We need the lower bearing plate for a vertical screw slide, 30 a year. The screw is held endwise at its top, and heat can change its length against the slide's bed by about 0.5 mm, so the bottom bearing must be free to move axially.

Origin: screw axis, at the level of the bed's lower end face; y points back, z up.

- Bed: x ±70, y 22 to 42, with two M6 threads, 15 mm deep, in its end face at x = ±40, y = 32. A wall stands just behind y = 42.
- Bearing: 26 x 10 x 8 mm, clipped to the screw, top face at z = -4.3. The journal ends at z = -14.8.
- Buffer: a ring, 42 x 27 mm, is glued round the screw at z = 0. The slide can land on it with 800 N, its own weight included.

Indoor, greased, some dust.

Everything hangs from the bed's end, so the foot is a flat plate screwed up from below: 140 x 64 x 15 mm, milled from 6061-T6 and anodised. At 15 mm it just covers the journal's end.

The bearing seat is bored 26 mm wide and 13.3 mm deep from the top, down to a shoulder with a 22 mm hole. A circlip groove, 27.2 x 1.3 mm, lies 2 mm below the top face. Between shoulder and clip the 8 mm bearing has 1 mm of float each way, twice the expected change in length. Seat and groove are cut from the same side, so they share one axis. A 10 µm anodic coat narrows a bore by up to 0.01 mm, so in a seat of the bearing's own 26 mm the ring could stick. The seat is therefore 26 H7 (26.000 to 26.021 mm), measured after anodising, and the model has it at 26.01 mm. The bearing's ring, 25.991 to 26.000 mm, then has 0 to 0.03 mm of play, the usual fit for an outer ring that must slide. The shop bores the seat wider by what the coat takes.

Two M6 holes are counterbored 7 mm from below. A landing bends the plate at their line: 800 N x 32 mm over a section 118 mm wide and 15 mm thick gives about 6 MPa, which is slight.

Two M4 threads are tapped in the front edge.

The model, in FreeCAD:

```python
"""Loading foot. Its underside lies on z = 0, so the bed's end face, the brief's datum, is at z = 15."""

import FreeCAD as App
import Part
from FreeCAD import Vector

BACK, UP, DOWN = Vector(0, 1, 0), Vector(0, 0, 1), Vector(0, 0, -1)
SIDES = (-1, 1)
BED_FACE = 22
BED_T = 20
BED_BACK = BED_FACE + BED_T
BEARING_D = 26
BEARING_SEAT = BEARING_D + 0.01  # the middle of 26 H7, measured after anodising: the outer ring slides
BEARING_W = 8
BEARING_SUNK = 4.3
BORE_GROOVE = (27.2, 1.3)
GROOVE_EDGE = 2
BEARING_FLOAT = BEARING_SUNK - GROOVE_EDGE - BORE_GROOVE[1]  # each way
LEAD_IN = 0.5
LOAD_X = 70
LOAD_RAIL_X = 52
LOAD_PLATE_T = 15
END_SCREW_X = 40
CLEAR = {3: 3.4, 4: 4.5, 5: 5.5, 6: 6.6}
PITCH = {3: 0.5, 4: 0.7, 5: 0.8, 6: 1, 8: 1.25, 12: 1.75}
CAP_HEAD = {3: (5.5, 3, 2.5), 4: (7, 4, 3), 5: (8.5, 5, 4), 6: (10, 6, 5)}


def drill(body, d, points, way, depth):
    for p in points:
        body = body.cut(Part.makeCylinder(d / 2, depth, p, way))
    return body


def tap(body, d, points, way, depth):
    """Blind threads; the core hole runs three pitches further."""
    body = drill(body, d, points, way, depth)
    return drill(body, d - PITCH[d], points, way, depth + 3 * PITCH[d])


def bored_seat(body, d, mouth, way, depth):
    """A bore that takes a pilot or a bearing, with its lead-in."""
    body = drill(body, d, [mouth], way, depth)
    return body.cut(Part.makeCone(d / 2 + LEAD_IN, d / 2, LEAD_IN, mouth, way))


def counterbore(body, thread, points, way, depth, sink):
    body = drill(body, CLEAR[thread], points, way, depth)
    return drill(body, CAP_HEAD[thread][0] + 1, points, way, sink)


def end_bearing_seat(body, t):
    """For a bearing 6000, whose outer ring floats midway between shoulder and circlip."""
    body = bored_seat(body, BEARING_SEAT, Vector(0, 0, t), DOWN, BEARING_SUNK + BEARING_W + BEARING_FLOAT)
    body = drill(body, BORE_GROOVE[0], [Vector(0, 0, t - GROOVE_EDGE)], DOWN, BORE_GROOVE[1])
    return drill(body, BEARING_D - 4, [Vector(0, 0, t)], DOWN, t)


foot = Part.makeBox(2 * LOAD_X, BED_FACE + BED_BACK, LOAD_PLATE_T, Vector(-LOAD_X, -BED_FACE, 0))
foot = foot.makeFillet(2, [e for e in foot.Edges if e.BoundBox.ZLength > LOAD_PLATE_T / 2])
foot = end_bearing_seat(foot, LOAD_PLATE_T)
foot = tap(foot, 4, [Vector(s * LOAD_RAIL_X, -BED_FACE, LOAD_PLATE_T / 2) for s in SIDES], BACK, 9)
foot = counterbore(foot, 6, [Vector(s * END_SCREW_X, BED_FACE + BED_T / 2, 0) for s in SIDES], UP, LOAD_PLATE_T, 7)

result = foot.removeSplitter()
Part.show(result)
```
